In the fourth joint of a robot this gear takes the motor's drive and turns the hollow input shaft of a reducer, at up to 1,560 rpm and with 43 N m at peak. Taking the shaft's end as zero and counting away from the reducer, the mating pinion has 31 teeth of module 2 with a 20° pressure angle, lies from -6 to 18 mm, and runs 100 mm from the shaft's axis; the shaft is 80 mm outside and 62 mm inside, with eight M4 threads on a 71 mm circle in its end. A fixed 55 mm cable tube passes through the middle, the greased housing is 152 mm in diameter and ends at 20 mm, the reducer's back lies at -23 mm, and 300 gears are needed a year.

Module 2 and 100 mm between centres leave 69 teeth for this gear, a count that shares no factor with 31, so wear spreads over all teeth. The tips reach 142 mm, 5 mm clear of the housing.

At peak the teeth carry 43 / 0.069 = 620 N, little for a 20 mm face. I still use 16MnCr5, hobbed and case-hardened, because the gear runs fast for years. The face lies from -4 to 16 mm, within the wider pinion.

A 4 mm deep recess of 80 mm centres the gear on the outside of the shaft; it is ground after hardening, so the teeth run true. Behind it an 8 mm web takes the eight M4 screws. The other side is hollowed to 110 mm, which sinks the screw heads and leaves 11.5 mm of rim under the teeth. The 62 mm bore clears the cable tube by 3.5 mm.

The model, in FreeCAD:

```python
"""J4 centre gear."""

import math
import FreeCAD as App
import Part
from FreeCAD import Vector

LEAD_IN = 0.5
CLEAR = {3: 3.4, 4: 4.5, 5: 5.5, 6: 6.6, 8: 9, 10: 11, 12: 13.5, 16: 17.5, 20: 22}
J4_INPUT = (80, 62)
J4_GEAR_SCREWS = (4, 8)
J4_MODULE, J4_WHEEL, J4_FACE = 2, 69, 20
BACKLASH = 0.15
Z = Vector(0, 0, 1)


def polar(r, angle):
    return r * math.cos(math.radians(angle)), r * math.sin(math.radians(angle))


def spaced(count, start=0):
    return [start + k * 360 / count for k in range(count)]


def turn(outline):
    """Revolves a (diameter, z) outline about z."""
    points = [Vector(d / 2, 0, z) for d, z in outline]
    return Part.Face(Part.makePolygon(points + points[:1])).revolve(Vector(0, 0, 0), Z, 360)


def flank(module, teeth, backlash, steps=5):
    """(radius, half angle of the tooth) from root to tip of a 20 degree involute.

    The root circle must lie outside the base circle.
    """
    pitch, pressure = module * teeth / 2, math.radians(20)
    base, root = pitch * math.cos(pressure), pitch - 1.25 * module

    def involute(a):
        return math.tan(a) - a

    def half(r):
        return math.degrees((math.pi * module - 2 * backlash) / (4 * pitch) + involute(pressure) - involute(math.acos(base / r)))

    radii = [root + (pitch + module - root) * k / (steps - 1) for k in range(steps)]
    return [(r, half(r)) for r in radii]


def spline(points):
    curve = Part.BSplineCurve()
    curve.interpolate(points)
    return curve.toShape()


def gear_face(module, teeth, z):
    """A spur gear with a tooth on +x."""
    side_of, edges = flank(module, teeth, BACKLASH), []
    for angle in spaced(teeth):
        up = [Vector(*polar(r, angle - h), z) for r, h in side_of]
        down = [Vector(*polar(r, angle + h), z) for r, h in side_of[::-1]]
        following = Vector(*polar(side_of[0][0], angle + 360 / teeth - side_of[0][1]), z)
        edges += [spline(up), Part.makeLine(up[-1], down[0]), spline(down), Part.makeLine(down[-1], following)]
    return Part.Face(Part.Wire(edges))


GEAR_SPIGOT, GEAR_WEB, GEAR_RECESS_D = 4, 8, 110
GEAR_Z = (-GEAR_SPIGOT, J4_FACE - GEAR_SPIGOT)
TIP_D = J4_MODULE * (J4_WHEEL + 2)
OVER = 1  # overshoot of the blank and the cutting tools

# The outer chamfers run on past the tooth tips, so the blank's rim stays clear of them
J4_GEAR_OUTLINE = [
    (TIP_D - 2 * LEAD_IN, GEAR_Z[0]),
    (TIP_D + 2 * OVER, GEAR_Z[0] + LEAD_IN + OVER),
    (TIP_D + 2 * OVER, GEAR_Z[1] - LEAD_IN - OVER),
    (TIP_D - 2 * LEAD_IN, GEAR_Z[1]),
    (GEAR_RECESS_D + 2 * LEAD_IN, GEAR_Z[1]),
    (GEAR_RECESS_D, GEAR_Z[1] - LEAD_IN),
    (GEAR_RECESS_D, GEAR_WEB),
    (J4_INPUT[1] + 2 * LEAD_IN, GEAR_WEB),
    (J4_INPUT[1], GEAR_WEB - LEAD_IN),
    (J4_INPUT[1], LEAD_IN),
    (J4_INPUT[1] + 2 * LEAD_IN, 0),
    (J4_INPUT[0], 0),
    (J4_INPUT[0], GEAR_Z[0] + LEAD_IN),
    (J4_INPUT[0] + 2 * LEAD_IN, GEAR_Z[0]),
]

blank = turn(J4_GEAR_OUTLINE)
teeth = gear_face(J4_MODULE, J4_WHEEL, GEAR_Z[0] - OVER).extrude(Z * (J4_FACE + 2 * OVER))
gear = blank.common(teeth)

# Screw holes through the web
holes = [
    Part.makeCylinder(CLEAR[J4_GEAR_SCREWS[0]] / 2, GEAR_WEB + 2 * OVER, Vector(*polar(sum(J4_INPUT) / 4, angle), -OVER))
    for angle in spaced(J4_GEAR_SCREWS[1])
]
gear = gear.cut(Part.makeCompound(holes))

result = gear
Part.show(result)
```
